In a toy walker, a drive stem turns with the body while the carrier it moves must not. Your part joins them and lets them turn endlessly, at up to 28 rpm.

The datum is the carrier's axis. The carrier has a groove of 18.8 mm diameter, 2.14 mm high, open above and below through 16.3 mm. The stem comes down 3.05 mm off the axis and ends 1 mm above the groove's middle. It is 5.2 mm round with two flats 4.2 mm apart, facing toward and away from the axis, and takes a 2.3 mm screw from below. A second stem of the same section passes straight through, 3.05 mm off on the other side, and moves ±4 mm along its flats.

Walking pulls down with about 8 N; a fall gives much more, which drop tests will judge. Greased, indoors, 200,000 a year.

The part is a thrust bearing and a coupling in one, so it is moulded in acetal, which slides well with little grease.

The disc is 18.6 mm across and 2 mm thick, which leaves 0.2 mm on the diameter and 0.14 mm of height in the groove. On top, a boss 2.2 mm high has a socket with two flats. The flats carry the turning, so the screw only has to hold the disc up against the stem's end. The 8 N acts on the axis and pries the disc about the stem's outer flat, 5.15 mm away and 2.1 mm beyond the screw, so the screw bears 8 × 5.15 / 2.1 = 20 N, which is little for its size. The boss stays inside the 16.3 mm opening.

Opposite is a slot of 4.8 × 14 mm. The passing stem sweeps 5.2 + 8 = 13.2 mm, so 0.4 mm remains at the middle of each end. The slot's corners, of 2.3 mm radius, come closer: they leave 0.13 mm at the edges of the stem's flats, which is the tightest place.

That is too little, because the disc can turn a little on its own stem. The socket is 0.06 mm wider than the stem at each flat, and a flat reaches 1.53 mm to each side of its middle, so the disc can turn 0.06 / 1.53 = 0.04 rad. The slot's corner beside the boss pushes on the passing stem along a line 6.6 mm from the socket's middle, so it closes in by 6.6 × 0.04 = 0.26 mm. As drawn, the passing stem can therefore rub there. The slot must be widened by 0.3 mm toward the boss and 0.1 mm toward the rim. That leaves at least 0.1 mm with the disc fully turned, and hardly thins the disc at the rim.

That slot leaves strips only about 1.3 mm wide between its corners and the rim. They are ample for 8 N, but they are the place to look at after a drop test.

CAD program (CadQuery, mm):

```python
"""Swivel disc."""

import cadquery as cq

DRAFT = 1.0
CLEAR = 2.5
THROW = 2  # half of the passing stem's travel to each side
DISC_D = 18.6
DISC_T = 2
STEM_D = 5.2
STEM_FLATS = 4.2
FOLLOWER_X = 3.05


def rounded(width, height, r):
    return cq.Sketch().rect(width, height).vertices().fillet(r)


def stem(at, w0, w1, play=0.0):
    """The section of both stems: round with two flats."""
    plane = cq.Workplane("XY", origin=(*at, w0))
    flats = plane.rect(STEM_FLATS + play, 10).extrude(w1 - w0)
    return plane.circle((STEM_D + play) / 2).extrude(w1 - w0).intersect(flats)


disc = cq.Workplane("XY").circle(DISC_D / 2).extrude(DISC_T / 2, both=True)

pad = (
    cq.Workplane("XY", origin=(FOLLOWER_X + 0.1, 0, DISC_T / 2))
    .placeSketch(rounded(STEM_FLATS + 2.4, STEM_D + 2.4, 2.4))
    .extrude(2.2, taper=DRAFT)
)

# the second stem passes here
pocket = (
    cq.Workplane("XY", origin=(-FOLLOWER_X, 0, -2))
    .placeSketch(rounded(STEM_FLATS + 0.6, STEM_D + 4 * THROW + 0.8, 2.3))
    .extrude(6)
)

bore = cq.Workplane("XY", origin=(FOLLOWER_X, 0, -2)).circle(CLEAR / 2).extrude(4)

result = (
    disc.union(pad)
    .cut(stem((FOLLOWER_X, 0), DISC_T / 2, 4, 0.12))
    .cut(pocket)
    .cut(bore)
)
```
